- Job: lower edge of a round floor robot's sprung bumper. It carries and guides the whole bumper, some 120 g, on the chassis.
- Datum: robot's centre at floor level; x rearward, z up.
- Bumper shell above: lower edge at z 21, outer radius 160.5. Six bosses at radius 156.8, at ±15°, ±46° and ±82.5° from straight ahead, take 2.2 × 9.5 mm screws. The shell ends about 4 mm ahead of the centre.
- Chassis: four 4 mm posts at x −115, y ±84 and x −24, y ±144.5. Its nose wall has radius 149, is 2.5 mm thick and ends at z 18. The upper shell's wall stands on it, with an opening up to z 20.4 at each post.
- Three sensor housings, 12 mm radially × 30 mm, centred at radius 145, at 0° and ±58°.
- Motion: 3.5 mm back, or 1.6 back with 1.5 sideways. Springs push it forward with 1.5 N; it must return to within 0.5 mm of centre.
- Nothing below z 15.
- 100,000 a year.

The strip must hold the bumper up, let it move and bring it back to centre. I mould it in ABS as an L-section: a 2.2 mm flange from radius 152.5 to 160.5, and an upstand that meets the shell at z 21. The flange's inner edge stands 3.5 mm off the nose wall, so it is also the stop.

Four tongues, 2 mm thick, pass between the nose wall's top edge, which bears them, and the upper shell, with 0.2 mm above and below. Each has a five-sided eye that follows the allowed movement. Its rear flanks stand 32° off the travel, so the springs' 1.5 N drives the strip along them with 1.27 N and presses it on them with 0.8 N. The bumper's weight presses another 1.2 N on the nose wall's edge. The strip slides back to within 0.5 mm of centre as long as the friction is below 1.27 / (0.8 + 1.2) = 0.6; dry ABS on ABS has some 0.3 to 0.5. A plain slot would leave it wherever a side knock put it.

Cut-outs clear the sensor housings by 3.8 mm, just over the stroke. Screw heads sink 1.9 mm into the underside, and the screws reach 6.4 mm into the bosses. The lowest face is at z 16.

The part in build123d (millimetres):

```python
"""Bumper strip."""

import math
from build123d import *

BODY_R = 159.5
BUMPER_R = 160.5
DRAFT = 0.6
GAP_X, GAP, GAP_SLANT = 3.5, 8.3, 0.48  # the rear wall's ends, and the slanted gap to the bumper
SIDES = (-1, 1)
SMALL_CLEAR = 2.5
CLIFF_R = 145
CLIFF_ANGLES = (-58, 0, 58)
CLIFF_SIZE = (9, 27)
BUMPER_LOW = 21
STRIP_LOW = 16
STRIP_R = 152.5
STRIP_TOP = 18.2
BUMPER_TRAVEL = 3.5
STRIP_SCREW_R = 156.8
STRIP_SCREW_ANGLES = (-82.5, -46, -15, 15, 46, 82.5)
GUIDES, GUIDE_D, TONGUE, TONGUE_HALF = [(-115, 84), (-24, 144.5)], 4, 2, 6.3
SIDE_TRAVEL, SIDE_PLAY = (1.6, 1.5), 0.5  # back and across under a knock on the flank; and across at rest


def paired(*spots):
    """The spots on the left and on the right."""
    return [(x, side * y) for x, y in spots for side in (SIDES if y else (1,))]


def polar(r, angle, centre=(0, 0)):
    return centre[0] + r * math.cos(math.radians(angle)), centre[1] + r * math.sin(math.radians(angle))


def ahead(r, angle):
    """A point in plan, at an angle from straight ahead."""
    return polar(r, 180 - angle)


BUMPER_FLOAT = [(0, SIDE_PLAY), SIDE_TRAVEL, (BUMPER_TRAVEL, 0), (SIDE_TRAVEL[0], -SIDE_TRAVEL[1]), (0, -SIDE_PLAY)]  # the corners of all that it can move


def cliff_place(angle, z=0):
    return Location((*ahead(CLIFF_R, angle), z), (0, 0, -angle))


def discs(d, *spots):
    with BuildSketch() as sketch:
        with Locations(*(spots or [(0, 0)])):
            Circle(d / 2)
    return sketch.sketch


def rect(x0, x1, y0, y1, r=0):
    with BuildSketch() as sketch:
        with Locations(((x0 + x1) / 2, (y0 + y1) / 2)):
            RectangleRounded(abs(x1 - x0), abs(y1 - y0), r) if r else Rectangle(abs(x1 - x0), abs(y1 - y0))
    return sketch.sketch


def plate(length, width, r=0, at=(0, 0)):
    return rect(at[0] - length / 2, at[0] + length / 2, at[1] - width / 2, at[1] + width / 2, r)


def poly(*corners, r=0):
    """A polygon; a corner's third number, or r, rounds it."""
    with BuildSketch() as sketch:
        Polygon(*[corner[:2] for corner in corners], align=None)
        for x, y, *own in corners:
            if radius := (own or [r])[0]:
                fillet(sketch.vertices().sort_by_distance((x, y, 0))[0], radius)
    return sketch.sketch


def symmetric(*corners, r=0):
    """A polygon from its corners on the +y side."""
    return poly(*corners, *[(x, -y, *own) for x, y, *own in reversed(corners) if y], r=r)


def both(outline):
    """The outline and its mirror image on the other side."""
    return [outline, outline.mirror(Plane.XZ)]


def prism(outlines, z0, z1, taper=DRAFT, on=Plane.XY):
    """Outlines at z0, extruded to z1 and drafted so that they shrink on the way."""
    base, solids = on.offset(z0), []
    for outline in outlines if isinstance(outlines, list) else [outlines]:
        for face in outline.faces():
            with BuildPart() as tool:
                extrude(base * face, z1 - z0, dir=on.z_dir)
                if taper:
                    draft([f for f in tool.faces() if abs(f.normal_at().dot(on.z_dir)) < 0.01], base, taper * math.copysign(1, z1 - z0))
            solids.append(tool.solid())
    return solids


def lathe(profile, *spots):
    """A profile in (r, z), revolved about z at each spot."""
    with BuildPart() as tool:
        revolve(Plane.XZ * profile, Axis.Z)
    return [tool.solid().translate((*spot, 0)) for spot in spots or [(0, 0)]]


def pad(outlines, z0, z1, taper=DRAFT, on=Plane.XY):
    add(prism(outlines, z0, z1, taper, on))


def pocket(outlines, z0, z1, taper=DRAFT, on=Plane.XY):
    add(prism(outlines, z0, z1, taper, on), mode=Mode.SUBTRACT)


def holes(d, spots, z0, z1, on=Plane.XY):
    """Short holes, on straight core pins."""
    pocket(discs(d, *spots), z0, z1, 0, on)


def turn(profile, *spots, mode=Mode.ADD):
    add(lathe(profile, *spots), mode=mode)


def trim(solids):
    add(solids, mode=Mode.INTERSECT)


def front_half(shift=0):
    """Plan of all that lies ahead of the slanted gaps."""
    inner, outer = 135, 170
    return symmetric((-180, outer), *[(GAP_X + shift + (y - BODY_R) * GAP_SLANT, y) for y in (outer, inner)])


def cliff_outlines(by):
    return [cliff_place(angle) * plate(CLIFF_SIZE[0] + 2 * by, CLIFF_SIZE[1] + 2 * by, 2 + by) for angle in CLIFF_ANGLES]


screws, inner = [ahead(STRIP_SCREW_R, angle) for angle in STRIP_SCREW_ANGLES], BUMPER_R - 2.2
with BuildSketch() as eye:  # round each guide post: the springs push the bumper forward along its steep rear flanks, which centre it
    Polygon(*[(-x, y) for x, y in BUMPER_FLOAT], align=None)
    offset(amount=GUIDE_D / 2 + 0.05)
with BuildPart() as part:
    turn(poly((STRIP_R, STRIP_LOW), (BUMPER_R - 0.5, STRIP_LOW), (BUMPER_R - 0.05, STRIP_LOW + 0.5), (BUMPER_R, STRIP_TOP),
        (BUMPER_R - 0.05, BUMPER_LOW - 0.3), (BUMPER_R - 0.3, BUMPER_LOW), (inner, BUMPER_LOW), (inner, STRIP_TOP), (STRIP_R, STRIP_TOP)))
    pad(discs(6.8, *screws), STRIP_TOP, BUMPER_LOW, 0)
    pocket(cliff_outlines(BUMPER_TRAVEL + 1.8), STRIP_LOW, STRIP_TOP, 0)
    (x0, y0), (x1, y1) = GUIDES  # tongues with their eyes
    pad([*both(rect(x0 - 24, x0 + 4.5, y0 - TONGUE_HALF, y0 + TONGUE_HALF, 2) & discs(2 * inner + 1)),
        *both(rect(x1 - 8, x1 + 4.5, y1 - TONGUE_HALF, BUMPER_R, 2) & discs(2 * inner + 1))], STRIP_TOP, STRIP_TOP + TONGUE, 0)
    pocket([Pos(*at) * eye.sketch for at in paired(*GUIDES)], STRIP_TOP, BUMPER_LOW, 0)
    trim(prism(front_half(-GAP), BUMPER_LOW, STRIP_LOW - 1))
    holes(4.6, screws, STRIP_LOW, STRIP_LOW + 1.9)
    holes(SMALL_CLEAR, screws, STRIP_LOW, BUMPER_LOW)

result = part.part
```
